In a drone's tilting camera the servo rides inside the moving head, so its output has to be held still by the fixed yoke outside. Along the tilt axis from the end of the servo's case, toward the aircraft's left, the output is 2.9 mm across with a 0.4 mm deep flat on top and ends at 3.0 mm; the head's hollow journal, bore 5.1 mm, ends at 8.6 mm and turns 90 degrees round the part; and two yoke ribs, 0.9 mm before and 6.5 mm behind the axis, have slots from 9.4 to 11.1 mm, 4.72 mm high, that close on it from above and below. The servo stalls at 0.008 N m, and any play shows in the picture.

Play is what counts, since the torque is tiny: 8 N mm over ribs 7.4 mm apart is 1.1 N.

The part is a shaft with a flat arm at its end, moulded in acetal, which slides well should the journal touch it. The shaft grows from 4.6 to 4.8 mm, so the 5.1 mm journal turns clear of it. Its socket is 2.7 mm deep, has a matching flat and is 0.09 mm tighter than the output, so it presses on without backlash.

The arm is 1.5 mm thick, 4.8 mm high and reaches 8 mm behind the axis, past the second rib. The slots are 4.72 mm high, so the yoke squeezes it on each side, by 0.04 mm at its inner face and, because of its draft, 0.01 mm at its outer face, and holds it at two places. A 2 mm core hole from the arm's side keeps the shaft's wall even and stops 1.2 mm short of the socket.

The model, in build123d:

```python
"""Tilt coupler. Keys the servo's output to the yoke. Its z runs outward along the tilt axis, from the inner face of its arm, 9.5 mm from the end of the servo's case; y points to the rear and x down."""

import math
from build123d import *

WALL = 1.2
DRAFT = 1
SERVO, SPLINE_D, SPLINE_L = (-3.6, 10.9, -3.3, 10.2, 6.2), 2.9, 3  # case from and to along the tilt axis and across it, thickness; along the axis it counts from the middle of the camera head, as COUPLER_X does
COUPLER_D, COUPLER_X, COUPLER_T, COUPLER_ARM = 4.6, 20.4, 1.5, 8


def slope(degrees):
    return math.tan(math.radians(degrees))


def rectangle(x0, x1, y0, y1, r=0):
    return [(x0, y0, r), (x1, y0, r), (x1, y1, r), (x0, y1, r)]


def outline(corners, inset=0, z=0):
    """A closed wire through corners (x, y, radius), moved inward by one inset, or by one for each edge."""
    count = len(corners)
    insets = inset if isinstance(inset, list) else [inset] * count
    points = [Vector(c[0], c[1], z) for c in corners]
    hand = math.copysign(1, sum(points[i - 1].cross(points[i]).Z for i in range(count)))
    ways = [(points[(i + 1) % count] - points[i]).normalized() for i in range(count)]
    inward = [Vector(-w.Y, w.X) * hand for w in ways]
    bends = []
    for i, corner in enumerate(corners):
        a, b = ways[i - 1], ways[i]
        p, q = points[i] + inward[i - 1] * insets[i - 1], points[i] + inward[i] * insets[i]
        tip = p + a * ((q - p).cross(b).Z / a.cross(b).Z)
        radius = corner[2] if len(corner) > 2 else 0
        if radius:
            radius = max(radius - math.copysign(1, a.cross(b).Z * hand) * (insets[i - 1] + insets[i]) / 2, 0.3)
        half = math.acos(a.dot(b)) / 2
        run = radius * math.tan(half)
        bends.append((tip - a * run, tip + (b - a).normalized() * radius * (1 / math.cos(half) - 1), tip + b * run, radius))
    edges = []
    for (start, middle, end, radius), following in zip(bends, bends[1:] + bends[:1]):
        if radius:
            edges.append(Edge.make_three_point_arc(start, middle, end))
        if (following[0] - end).length > 1e-5:
            edges.append(Edge.make_line(end, following[0]))
    return Wire(edges)


def tier(corners, levels):
    """A solid through an outline at several levels (height, inset)."""
    return Solid.make_loft([outline(corners, inset, z) for z, inset in levels], ruled=True)


def prism(corners, z0, z1, inset=0, draft=DRAFT):
    """An outline drawn from z0 to z1; it narrows on the way by the draft."""
    return tier(corners, [(z0, inset), (z1, inset + abs(z1 - z0) * slope(draft))])


def pin(at, d, z0, z1, draft=DRAFT):
    """A round boss or core pin, d across at z0, that narrows toward z1."""
    height, plane = abs(z1 - z0), Plane((at[0], at[1], z0), x_dir=(1, 0, 0), z_dir=(0, 0, z1 - z0))
    return Solid.make_cone(d / 2, d / 2 - height * slope(draft), height, plane) if draft else Solid.make_cylinder(d / 2, height, plane)


def block(x0, x1, y0, y1, z0, z1, draft=DRAFT, r=0):
    """A rib, pad or pocket of those sizes at z0, narrowing toward z1."""
    return prism(rectangle(*sorted((x0, x1)), *sorted((y0, y1)), r), z0, z1, draft=draft)


def coupler_core():
    return pin((0, 0), 2, COUPLER_T + 1, SERVO[1] + SPLINE_L + WALL - COUPLER_X)


start, end = SERVO[1] + 0.3 - COUPLER_X, SERVO[1] + SPLINE_L - COUPLER_X
with BuildPart() as coupler:
    add(pin((0, 0), COUPLER_D, start, 0, -0.6))
    add(block(-COUPLER_D / 2 - 0.1, COUPLER_D / 2 + 0.1, -COUPLER_D / 2 - 0.1, COUPLER_ARM, 0, COUPLER_T, r=1))
    socket = pin((0, 0), SPLINE_D - 0.09, start - 1, end, 0).cut(block(-3, 0.4 - SPLINE_D / 2, -2, 2, start - 2, end + 1, 0))
    add([socket, coupler_core()], mode=Mode.SUBTRACT)

result = coupler.part
```
